- Holds a diesel injector down in its bore, from one side.
- Datum: the injector's axis, and a milled pad on the head square to it; heights run up from the pad.
- Injector: its flank is 13.5 mm from the axis, with a slot cut back to 10 mm between heights 8 and 14. Push down on the slot's lower face.
- Pad: from 16 to 28 mm off the axis, 32 mm long with ends rounded at 6 mm radius. Aluminium; keep it below about 130 N/mm².
- M6 thread in the pad, 19.5 mm off the axis and parallel to it, 14.5 mm deep. Its bolt pulls with 14 kN.
- Gas at 160 bar acts on the injector's 16 mm sealing washer, so 3.2 kN must remain when the head is hot. Aim for 6 kN cold.
- Oil mist, engine heat. 300,000 a year.

This is a small lever: toe on the injector, heel on the head, bolt between. All its shape lies in one outline, so it is sintered steel pressed across that outline, then drilled 6.6 mm for the bolt and hardened.

The toe bears about 12.5 mm from the axis and the heel about 25.4 mm. With the bolt at 19.5 mm, the toe gets 14 × 5.9 / 12.9 = 6.4 kN, twice the gas force. The heel takes the other 7.6 kN on about 64 mm², which is 119 N/mm² on the aluminium. It needs the full 20 mm width, which is the straight part of the pad.

The toe is 5 mm thick in the 6 mm slot and bends at about 154 N/mm² at its root.

The block stands 27 mm tall. A bolt that long stretches about 0.09 mm at 14 kN, so a little settling or heat doesn't use up the clamping force.

The model, in FreeCAD:

```python
"""Clamp block. The toe bears on the injector's ledge, the broad heel on the head; the block is tall, so that its bolt can stretch.
The injector's axis is x = y = 0, and the pad lies at z = 90, not at 0."""

import FreeCAD as App
import Part
from FreeCAD import Vector

CLAMP_LEDGE = 98
CLAMP_X = 19.5
CLAMP_PAD = 90
CLAMP_TOE = 103
CLAMP_TOP = 117
CLAMP_W = 20
CLAMP_HEEL = (23.5, 27.5)
CLAMP_OUTLINE = [(11, CLAMP_LEDGE), (14.5, CLAMP_LEDGE), (14.5, CLAMP_PAD + 2), (CLAMP_HEEL[0] - 1, CLAMP_PAD + 2), (CLAMP_HEEL[0], CLAMP_PAD), (CLAMP_HEEL[1], CLAMP_PAD),
                 (CLAMP_HEEL[1], CLAMP_TOP), (14.5, CLAMP_TOP), (14.5, CLAMP_TOE), (11, CLAMP_TOE)]

points = [Vector(x, -CLAMP_W / 2, z) for x, z in CLAMP_OUTLINE]
outline = Part.makePolygon(points + points[:1])
clamp = Part.Face(outline).extrude(Vector(0, CLAMP_W, 0))
clamp = clamp.makeFillet(0.5, [e for e in clamp.Edges if e.BoundBox.YLength > CLAMP_W / 2])

bolt_hole = Part.makeCylinder(3.3, CLAMP_TOP - CLAMP_PAD + 2, Vector(CLAMP_X, 0, CLAMP_PAD - 1))
clamp = clamp.cut(bolt_hole)

result = clamp
Part.show(result)
```
